This front layer finishes the control face of a sealed electronics cover. It must also keep water out of the seams round the light pipes. The flat face spans x 44.5 to 107 and y -108 to 54, in mm from the cover's middle. The layer lies in a recess 0.2 deep, cut to its outline with 0.2 of room all round.

- Ports, whose nuts must bear on raised lands 17.6 across, 0.2 high: x = 62.5 at y = -0.5, -31, -61.5, -92; x = 90 at y = 14.5, -16, -46.5.
- Light pipes, heads 5.5 across, lit core 2.1: x = 51 at y = 7.25, -8.25, -23.25, -38.75, -53.75, -69.25, -84.25; x = 101 at y = 33.5, 22.25, 6.75, -8.25, -23.75, -38.75; x = 90 at y = 45.5, 33.5.
- Fault light: head 7, core 3.6, at (101, 45.5).
- Keep clear of a cap pad (x below 82, y above 15.5, its corner rounded by 19.5), a tether post 4.5 across at (78, 7) with its rib to that pad, and a screw notch (x above 94, y below -95.5, its corner rounded by 6).
- IP65; 10,000 a year.

Sealing sixteen seams one by one would be slow; a self-adhesive sheet does it in one move. I use 0.2 mm polyester, cut with all its holes on a steel-rule die.

The light windows are only as wide as the lit cores, 2.1 and 3.6. Round each, the foil sticks to 1.7 of the pipe's head and runs on over the seam to the cover. Light comes out and water stays out.

At the ports the opposite holds: the nuts must clamp solid plastic, not adhesive. So those holes are 18 across and clear the 17.6 lands by 0.2 all round. The foil is as thick as the lands are high, so the face ends up level.

The outline spans x = 45 to 106 and y = -107 to 52.5. It steps back by 1.5 from the cap's pad and by 2 from the screw's notch, and curves round the tether's post. Its corners are rounded, since sharp ones lift first.

The part in CadQuery (millimetres):

```python
"""Face foil. Self-adhesive: it seals the seam round each light pipe's head."""

import cadquery as cq

PLAY = 0.2
NOTCH = (94, 95.5)
NOTCH_R = 6
RIB_FOOT = 2
DECK_Y = 54
CAP_PAD_R = 19.5
CAP_AT = (62.5, 35)
PAD_X, PAD_Y = CAP_AT[0] + CAP_PAD_R, CAP_AT[1] - CAP_PAD_R
PORT_PITCH = 30.5
LEFT_PORTS = [(CAP_AT[0], -0.5 - k * PORT_PITCH) for k in range(4)]  # sensor, actuator, sensor, safe torque off
RIGHT_PORTS = [(90, 14.5 - k * PORT_PITCH) for k in range(3)]  # Ethernet twice, 24 V
LIGHT_X, LIGHT_ROWS, LIGHT_OFFSET = (51, 101), (45.5, 33.5), 7.75
FACE_LIGHTS = [
    *[(LIGHT_X[0], y + side * LIGHT_OFFSET) for _, y in LEFT_PORTS for side in (1, -1)][:-1],
    *[(LIGHT_X[1], y + side * LIGHT_OFFSET) for _, y in RIGHT_PORTS for side in (1, -1)][:-1],
    *[(RIGHT_PORTS[0][0], y) for y in LIGHT_ROWS],
    (LIGHT_X[1], LIGHT_ROWS[1]),
]
FAULT_LIGHT = (LIGHT_X[1], LIGHT_ROWS[0])
LIGHT, FAULT_LIGHT_D = 2.1, 3.6
FOIL, FOIL_X, FOIL_Y, FOIL_MARGIN = 0.2, (43, 106), (-107, 103), 1.5  # thickness, limits shared with a second foil above this one, and the step back from edges
PORT_LAND = 17.6  # each port's nut bears on the cover, through the foil
TETHER_STUD = (15.5, -28)
ANCHOR = (CAP_AT[0] + TETHER_STUD[0], CAP_AT[1] + TETHER_STUD[1])


def rounded(points, thickness):
    """A plate through corners (x, y, radius), listed anticlockwise."""
    plate = cq.Workplane("XY").polyline([(x, y) for x, y, _ in points]).close().extrude(thickness)
    for x, y, radius in points:
        corner = cq.selectors.NearestToPointSelector((x, y, thickness / 2))
        plate = plate.edges("|Z").edges(corner).fillet(radius)
    return plate


def face_foil_outline():
    """Clear of the lower screw's notch, the cap's pad and the tether's anchor."""
    left, right, low, high = FOIL_X[0] + RIB_FOOT, FOIL_X[1], FOIL_Y[0], DECK_Y - FOIL_MARGIN
    x, y, pad_x, pad_y = NOTCH[0] - FOIL_MARGIN - 0.5, FOIL_MARGIN + 0.5 - NOTCH[1], PAD_X + FOIL_MARGIN, PAD_Y - FOIL_MARGIN
    notch = [(left, low, 1), (x, low, 1), (x, y, NOTCH_R + 2), (right, y, 1), (right, high, 1), (pad_x, high, 1)]
    anchor = [(pad_x, CAP_AT[1] - 8, 10), (ANCHOR[0] - 1, pad_y + 6, 5), (ANCHOR[0] + 4, ANCHOR[1] - 2, 2.5), (ANCHOR[0] - 1.5, ANCHOR[1] - 4.2, 2.5), (ANCHOR[0] - 7, pad_y, 1)]
    return notch + anchor + [(left, pad_y, 1)]


PORT_PLACES = LEFT_PORTS + RIGHT_PORTS
FACE_FOIL_HOLES = {PORT_LAND + 2 * PLAY: PORT_PLACES, LIGHT: FACE_LIGHTS, FAULT_LIGHT_D: [FAULT_LIGHT]}

foil = rounded(face_foil_outline(), FOIL)
for size, places in FACE_FOIL_HOLES.items():
    foil = foil.faces(">Z").workplane(origin=(0, 0, 0)).pushPoints(places).hole(size)

result = foil
```
